A 6 mm shaft leaves a dry servo room through its ceiling and turns the next tail link of a robot fish. Your part carries the shaft there and keeps the water out. Three per fish, 15 a year.

All heights are from the ceiling's outer, wet face.

- The ceiling is acrylic, 6 thick, with a 20 mm hole. Inside, a spot face of 24.5, 1 deep, surrounds it and leaves 5. The hole's inner edge is chamfered to 21, to lead an O-ring in. The part can only enter from inside.
- The shaft runs in a ball bearing, 6 x 13 x 5, that sits from 1 to 6. The shaft's 9 mm socket stays below it.
- An O-ring, 6 x 1.5, seals the shaft. Above it goes a PTFE bush, 8.55 across and 2.3 long, with a flange 12 across and 1 thick.
- The next link's plate passes at 13 and needs 0.2 of play over that flange.

Side load 20 N, swing 40° each way, fresh water at 0.03 MPa.

Bearing, seal and wall joint all share one axis, so I turn the part from aluminium bar and anodise it against the water.

A 24 mm flange rests on the spot face inside. The spigot is 19.95 across and stops 0.2 short of the wet face, so that a ring nut on the M18 x 1 thread above squeezes the acrylic and not the housing. A static O-ring in the spigot seals the hole. The nut also holds against the water's inward push, about 9 N on the 20 mm hole.

Inside, the bearing seat is 13.02, which leaves a film for retaining compound. A thin web separates it from the O-ring's room, 8.5 across and 2 long: 17% squeeze on the 1.5 mm cord. The bush is pressed in above.

The nose is 14 across with two flats, 12 apart, to hold it while the nut is tightened. It ends at 11.8, so the bush's flange reaches 12.8.

CAD program (CadQuery, mm):

```python
"""Seal housing. z = 0 lies 3 below the ceiling's wet face, and z points out into the water.

FORK_HIGH, TONGUE_HIGH and ROOM_HIGH are heights in the fish: of the next link's plate, the wet face and the top of the servo room.
"""

import cadquery as cq

BOND = 0.05  # play of a bonded or sliding seat
RING_PLAY = 0.02  # round a bearing's outer ring, for retaining compound
END_PLAY = 0.2  # at each thrust flange
LEAD_IN = 0.3
STEP = 1  # depth of the spot face in the ceiling
CORD_ROOM = 2
CORD_DEPTH = 1.15
FORK_HIGH = 102
TONGUE_HIGH = 89
ROOM_HIGH = 83
SHAFT_D = 6
BEARING_D = 13
GLAND_WALL = 1.25  # depth of an O-ring's room round a shaft
FLANGE_T = 1
WEB_PLAY = 0.2
HOUSING_D, HOUSING_L, HOUSING_NOSE_D, HOUSING_NOSE, HOUSING_BORE, HOUSING_RELIEF = 20, 10.8, 14, 4, 9, 11
HOUSING_H = HOUSING_L + HOUSING_NOSE
HOUSING_Z = FORK_HIGH - END_PLAY - FLANGE_T - HOUSING_H
HOUSING_THREAD = 18
HOUSING_FLANGE_D = 24
HOUSING_FLANGE_T = 1.5
CEILING_Z = ROOM_HIGH + STEP
UNDERCUT, UNDERCUT_L, SPANNER = 1.4, 1.5, 1  # relief behind a thread, on its diameter; depth of a spanner flat
SHAFT_BUSH_L = 2.3
SIDES = (-1, 1)


def turned(profile):
    """Revolves a profile of (diameter, z) about z."""
    return cq.Workplane("XZ").polyline([(d / 2, z) for d, z in profile]).close().revolve(360, (0, 0, 0), (0, 1, 0))


def groove(root, z0, z1, outside):
    """A turned groove, as a ring to cut away."""
    return turned([(root, z0), (outside, z0), (outside, z1), (root, z1)])


def spanner_flats(d, z0, z1):
    return (
        cq.Workplane("XY", origin=(0, 0, z0))
        .pushPoints([(0, s * (d - SPANNER)) for s in SIDES])
        .box(d, d, z1 - z0, centered=(True, True, False))
    )


def shank(d, z0, z1):
    """A plain diameter with a lead-in at each end."""
    return [(d - 2 * LEAD_IN, z0), (d, z0 + LEAD_IN), (d, z1 - LEAD_IN), (d - 2 * LEAD_IN, z1)]


def gland(shaft, bush, top):
    """The room of an O-ring and its bush, open at top."""
    d, floor = shaft + 2 * GLAND_WALL, top - bush - CORD_ROOM
    return [(shaft + WEB_PLAY, floor), (d, floor), (d, top - LEAD_IN), (d + 2 * LEAD_IN, top)]


def ring_groove(bore, z):
    """The groove about z of a static O-ring that seals in bore."""
    return bore - 2 * CORD_DEPTH, z - CORD_ROOM / 2, z + CORD_ROOM / 2


def undercut(size, z):
    return size - UNDERCUT, z, z + UNDERCUT_L


def bearing_seat(start):
    return [(BEARING_D + 2 * LEAD_IN, start), (BEARING_D + RING_PLAY, start + LEAD_IN), (BEARING_D + RING_PLAY, HOUSING_BORE), (HOUSING_RELIEF, HOUSING_BORE),
            (HOUSING_RELIEF, HOUSING_BORE + LEAD_IN), (SHAFT_D + WEB_PLAY, HOUSING_BORE + LEAD_IN)]


SPIGOT_D = HOUSING_D - BOND
HOUSING_WALL = (CEILING_Z - HOUSING_Z, TONGUE_HIGH - END_PLAY - HOUSING_Z)
HOUSING_START, HOUSING_RING_Z = HOUSING_WALL[0] - HOUSING_FLANGE_T, sum(HOUSING_WALL) / 2
HOUSING_OUTSIDE = [*shank(HOUSING_FLANGE_D, HOUSING_START, 0)[:2], (HOUSING_FLANGE_D, HOUSING_WALL[0]), *[(SPIGOT_D, z) for z in HOUSING_WALL], (HOUSING_THREAD, HOUSING_WALL[1]),
                   *shank(HOUSING_THREAD, 0, HOUSING_L)[2:], (HOUSING_NOSE_D, HOUSING_L), *shank(HOUSING_NOSE_D, 0, HOUSING_H)[2:]]
HOUSING_GROOVES = [ring_groove(HOUSING_D, HOUSING_RING_Z), undercut(HOUSING_THREAD, HOUSING_WALL[1])]
HOUSING_GLAND = gland(SHAFT_D, SHAFT_BUSH_L, HOUSING_H)

part = turned(HOUSING_OUTSIDE + (bearing_seat(HOUSING_START) + HOUSING_GLAND)[::-1])
for root, z0, z1 in HOUSING_GROOVES:
    part = part.cut(groove(root, z0, z1, HOUSING_D))
part = part.cut(spanner_flats(HOUSING_NOSE_D, HOUSING_L, HOUSING_H))

result = part
```
